A 25 mm hinge pin is pressed through a fork, and its end lies 0.4 mm below the fork's outer face, with a 0.3 mm shim on it. This part closes that end. Drawn up by an M8 countersunk screw in the pin's axis, it must pull the fork's cheek in by the last 0.1 mm and then stop firmly on the shim, which preloads the hinge bearings with about 3 kN. The mouth of the fork's bore is chamfered to 26 mm. It has to come off with the leg in place, so that a thinner shim can take up wear, and it works in oil mist at a rate of 48 pieces a year.

A plain disc does both jobs, because the same flat face presses on the cheek first and on the shim last. No step has to be held to a tenth of a millimetre; the shim sets the preload.

At 34 mm diameter the disc reaches 4 mm beyond the chamfered bore all round. That ring is 377 mm² in area. Besides the 3 kN, it carries the force that bends the fork's cheeks in and slides one along the tight pin. But even 30 kN, more than an M8 countersunk screw is tightened to, presses on it with only 80 MPa and won't dent the fork.

The disc is 7 mm thick. The countersink for the M8 head opens to 18 mm and takes 4.5 mm of that, which leaves 2.5 mm of straight 9 mm bore under the head. The outer rim has a 1 mm chamfer, as hands work near it.

It is turned from C45 bar and blackened.

CAD program (CadQuery, mm):

```python
"""Pin retainer."""

import cadquery as cq

PIN_HEAD_D = 34
RETAINER_T = 7
RETAINER_BORE = 9
RETAINER_SINK = 18


def half_section(points):
    """The half section of a round piece, from (diameter, z) pairs."""
    return cq.Workplane("XZ").polyline([(d / 2, z) for d, z in points]).close()


def sunk_disc(d, t, bore, sink):
    """The section of a disc under a countersunk screw."""
    return half_section([(bore, 0), (d, 0), (d, t - 1), (d - 2, t), (sink, t), (bore, t - (sink - bore) / 2)])


retainer = sunk_disc(PIN_HEAD_D, RETAINER_T, RETAINER_BORE, RETAINER_SINK).revolve(360, (0, 0, 0), (0, 1, 0))

result = retainer
```
